The pan of a 220 g balance stands on a peg, and this part carries the peg. Two guides keep it upright and a flexure passes its load to a lever. Datum: the peg's axis and the lower guide's seat, z 0, with y to the rear.

- Peg: 6.96 mm shank, stepping to 4.96 mm at z 18. It must slide down 1 mm when someone leans on the pan. A spring 6.8 mm across and 12 mm long pushes up on the step; a clip on the peg stops it at z 0.
- Guides: seats at z 0 (from below) and z 41 (from above), M3 at x ±26, y 6.5. Their hinges begin at y 11.
- Load flexure: rear-facing seat at y 10.6, M3 at z 11. Its upper end has a 7 mm washer and a screw head centred on z 36, reaching forward to y 7.7; keep clear of them.
- Weigh-below hook: front-facing seat at y −12, M3 at x 7, z 30.

From the pan it passes on 6 N at most, and it must weigh under 100 g, because the lever has to balance it. We need 20,000 a year.

A channel suits this job: its two flanges give the guides their seats 41 mm apart and hold the peg at two heights. I cut it from a 6061 extrusion in 64 mm slices, then mill, drill and ream. It comes to about 68 g; the same shape in steel would be near 200 g, twice the limit.

The flanges are 6 mm thick and the web 3.5 mm. The upper flange has a 7 mm bore for the shank, the lower one a 5 mm bore for the stem. With 29 mm between the flanges, the peg stays upright as it slides. The lower flange's top, at z 6, is the spring's seat, and its underside is the clip's stop.

A lug rises from the lower flange to take the load flexure. Above it, a 14 mm round notch in the upper flange clears the flexure's other screw, with 1.7 mm in front of its head. A rib on the web's front face seats the hook. Two 2.5 mm holes in one side locate the hanger in the assembly fixture while the thin flexures are screwed on.

The model, in OpenSCAD:

```openscad
// Hanger, in the balance's own coordinates: the brief's datum lies at y = 35, z = 20.

$fn = 96;
eps = 0.01;

SIDES = [-1, 1];
PITCH = 0.5;  // M3
POST_YS = [-46, 116];
PAN_Y = (POST_YS[0] + POST_YS[1]) / 2;
CELL_W = 64;
GUIDE_ZS = [20, 61];
FLEX_T = 0.8;
LOAD_Y = 46;
LUG_Y = LOAD_Y - FLEX_T / 2;
GUIDE_X = 26;
PAD = 9;
GUIDE_Y = LOAD_Y - PAD / 2;
SEAT_THREAD = 6.5;
LEVER_Z = 47;
PIVOT_PITCH = 9;
LOAD_PITCH = 25;
NOSE_Z = LEVER_Z + PIVOT_PITCH;
WEB_YS = [27, 30.5];
HANGER_FLANGE = 6;
LUG = [39.2, 35];
NOTCH_D = 14;
HOOK_X = 7;
HOOK_Y = 23;
HOOK_Z = 50;
JIG_D = 2.5;
JIG_DEPTH = 6;
HANGER_JIG = [[33, 23], [33, 58]];
SHANK_D = 7;
STEM_D = 5;

low = GUIDE_ZS[0];
high = GUIDE_ZS[1];
PEG_SEAT_Z = low + HANGER_FLANGE;

// A blind tapped hole, drilled three pitches past its thread.
module tapped(d, length) {
    core = (d - PITCH) / 2;
    depth = length + 3 * PITCH;
    rotate_extrude()
        polygon([[0, -eps], [d / 2, -eps], [d / 2, length], [core, length],
                 [core, depth], [0, depth + 0.6 * core]]);
}

module drilled(d, depth) {
    rotate_extrude()
        polygon([[0, -eps], [d / 2, -eps], [d / 2, depth], [0, depth + 0.3 * d]]);
}

// A through hole, up from z = 0.
module hole(d, depth) {
    translate([0, 0, -eps])
        cylinder(d = d, h = depth + 2 * eps);
}

// A channel whose flanges guide the pan peg, with a lug for the load flexure and a rib for the hook.
module hanger_section() {
    y0 = WEB_YS[0];
    y1 = WEB_YS[1];
    polygon([
        [y0, low + 0.5], [y1, low + 0.5], [y1, low], [LUG_Y, low],
        [LUG_Y, LUG[1]], [LUG[0], LUG[1]], [LUG[0], PEG_SEAT_Z], [y1, PEG_SEAT_Z],
        [y1, high - HANGER_FLANGE], [LUG_Y, high - HANGER_FLANGE],
        [LUG_Y, high], [y1, high], [y1, high - 0.5], [y0, high - 0.5],
        [y0, HOOK_Z + 3.5], [HOOK_Y, HOOK_Z + 3.5],
        [HOOK_Y, HOOK_Z - 3.5], [y0, HOOK_Z - 3.5]
    ]);
}

module jig_holes(places) {
    for (p = places)
        translate([CELL_W / 2, p[0], p[1]])
            rotate([0, -90, 0])
                drilled(JIG_D, JIG_DEPTH);
}

module hanger() {
    difference() {
        rotate([90, 0, 90])
            linear_extrude(CELL_W, center = true)
                hanger_section();

        for (s = SIDES) {
            translate([s * GUIDE_X, GUIDE_Y, high - HANGER_FLANGE])
                hole(3, HANGER_FLANGE);
            translate([s * GUIDE_X, GUIDE_Y, low])
                tapped(3, SEAT_THREAD);
        }

        // the peg's two bores, and the notch that clears the load flexure
        for (b = [[PAN_Y, high - HANGER_FLANGE, SHANK_D],
                  [PAN_Y, low, STEM_D],
                  [LOAD_Y + 2, high - HANGER_FLANGE, NOTCH_D]])
            translate([0, b[0], b[1]])
                hole(b[2], HANGER_FLANGE);

        translate([0, LUG[0], NOSE_Z - LOAD_PITCH])
            rotate([-90, 0, 0])
                hole(3, LUG_Y - LUG[0]);
        translate([HOOK_X, HOOK_Y, HOOK_Z])
            rotate([-90, 0, 0])
                hole(3, WEB_YS[1] - HOOK_Y);

        jig_holes(HANGER_JIG);
    }
}

hanger();
```
